The side of a press-shop clamp needs a shield against knocks from sheet edges, which also keeps an 8 mm pivot pin and a sliding guide block from coming out of the fork wall; 6,000 are needed a year. On the flat wall, at least 38 mm wide up to 76 mm and narrower ahead, with distances along it from the body's rear face, the pin is at 82 mm on the centreline, the block's slot is 10 mm wide from 47 to 75.5 mm, and M5 threads are 12.5 mm either side of the centreline at 49 and 62.5 mm. Ahead of about 85 mm the opened gripping tips swing past with their sides level with the wall's face, though never within 17 mm of the pin's axis, so the shield must stand off in their path, yet still hold the pin, and it must be adjustable forward by 6 mm; up to 8 mm of height is free above the wall.

The front must clear the tips while the middle stays on the wall to hold the pin. One sheet does both. From 70 mm the plate steps outward by 3.2 mm, and a central rib with a round end stays at the old level, over the slot and the pin. Two slits, 2 mm wide, free the sheet where rib and step part.

The step is complete at 76.4 mm, or 82.4 mm with the plate fully forward, still behind the tips' path. The rib's flat floor reaches 86.5 mm and holds the pin in either place. Even with the plate fully forward, the rib's round end has climbed to the step's level by 98.9 mm, 16.9 mm from the pin's axis, so it clears the tips too. Two slots, 5.5 mm wide and 19.5 mm between end centres, take two screws each and give the 6 mm of adjustment.

At 6,000 a year, blanking and pressing 2 mm sheet is the natural process. DC01 is soft enough for the tight 4 mm bends and is case hardened afterwards against the knocks. The slits are as wide as the sheet is thick, so their punch stays sturdy. Overall height is 5.2 mm.

The part in build123d (millimetres):

```python
"""Impact plate."""

from math import cos, hypot, radians, sin
from build123d import *

SCREW_CLEAR = 5.5
SCREW_X = 12.5
SCREW_ROWS = (49, 62.5, 76)
PLATE_T, PLATE_W, PLATE_START, PLATE_END = 2, 38, 36.5, 94
PLATE_REAR_R, PLATE_FRONT_R = 6, 3
ADJUST = 6  # the slots let the plate go so far forward
JOGGLE_Y, JOGGLE_R, JOGGLE_ANGLE = 70, 4, 53  # radius at mid thickness
JOGGLE_H = 2 * JOGGLE_R * (1 - cos(radians(JOGGLE_ANGLE)))
JOGGLE_RUN = 2 * JOGGLE_R * sin(radians(JOGGLE_ANGLE))
RIB_FLOOR_R, RIB_Y = 3.5, 83  # the rib stays on the wall and traps the pivot pin and the slider
SLIT_X, SLIT_W, SLIT_START, SLIT_END = 6.7, PLATE_T, 67.5, 74  # a punch is as wide as the sheet is thick


def at_points(sketch, *points):
    """The sketch's corners nearest to these points."""
    return [min(sketch.vertices(), key=lambda v: hypot(v.X - x, v.Y - y)) for x, y in points]


def both_sides(x, y):
    return (x, y), (-x, y)


def plate_outline():
    with BuildSketch() as outline:
        with Locations((0, PLATE_START)):
            Rectangle(PLATE_W, PLATE_END - PLATE_START, align=(Align.CENTER, Align.MIN))
        fillet(at_points(outline, *both_sides(PLATE_W / 2, PLATE_START)), PLATE_REAR_R)
        fillet(at_points(outline, *both_sides(PLATE_W / 2, PLATE_END)), PLATE_FRONT_R)
    return outline.sketch


def plate_slots():
    with BuildSketch() as slots:
        with Locations(*both_sides(SCREW_X, (SCREW_ROWS[0] - ADJUST + SCREW_ROWS[1]) / 2)):
            SlotCenterToCenter(SCREW_ROWS[1] - SCREW_ROWS[0] + ADJUST, SCREW_CLEAR, rotation=90)
    return slots.sketch


def step_section(start, level, first, last, closed_at):
    """One face of the sheet, level above its underside, as it climbs the S-bend at start; closed above or below."""
    lower, upper = JOGGLE_R + PLATE_T / 2 - level, JOGGLE_R - PLATE_T / 2 + level
    with BuildSketch() as section:
        with BuildLine():
            rise = JernArc((start, level), (1, 0), lower, JOGGLE_ANGLE)
            crest = JernArc(rise @ 1, rise % 1, upper, -JOGGLE_ANGLE)
            Polyline(crest @ 1, (last, level + JOGGLE_H), (last, closed_at), (first, closed_at), (first, level), (start, level))
        make_face()
    return section.sketch


def plate_form(level):
    """All that lies under one face of the pressed plate: a joggle, with the rib left at the old level."""
    joggle = step_section(JOGGLE_Y, level, PLATE_START - 10, PLATE_END + 10, -10)
    flank = step_section(RIB_FLOOR_R, level, 0, RIB_FLOOR_R + JOGGLE_RUN + 1, 10)
    across = Plane.XZ.offset(-RIB_Y)
    with BuildPart() as rib:
        with BuildSketch(across):
            add(flank)
        revolve(axis=Axis((0, RIB_Y, 0), (0, 0, 1)), revolution_arc=180)
        with BuildSketch(across):
            add(flank)
            mirror(about=Plane.YZ)
        extrude(amount=RIB_Y - SLIT_START)
    with BuildPart() as form:
        with BuildSketch(Plane.YZ):
            add(joggle)
        extrude(amount=PLATE_W / 2 + 10, both=True)
        add(rib.part, mode=Mode.SUBTRACT)
    return form.part


outside, inside, outline, slots = plate_form(PLATE_T), plate_form(0), plate_outline(), plate_slots()
with BuildPart() as plate:
    with BuildSketch():
        add(outline)
        add(slots, mode=Mode.SUBTRACT)
        with Locations(*both_sides(SLIT_X, (SLIT_START + SLIT_END) / 2)):
            SlotOverall(SLIT_END - SLIT_START, SLIT_W, rotation=90, mode=Mode.SUBTRACT)
    extrude(amount=2 * JOGGLE_H, both=True)
    add(outside, mode=Mode.INTERSECT)
    add(inside, mode=Mode.SUBTRACT)

result = plate.part
```
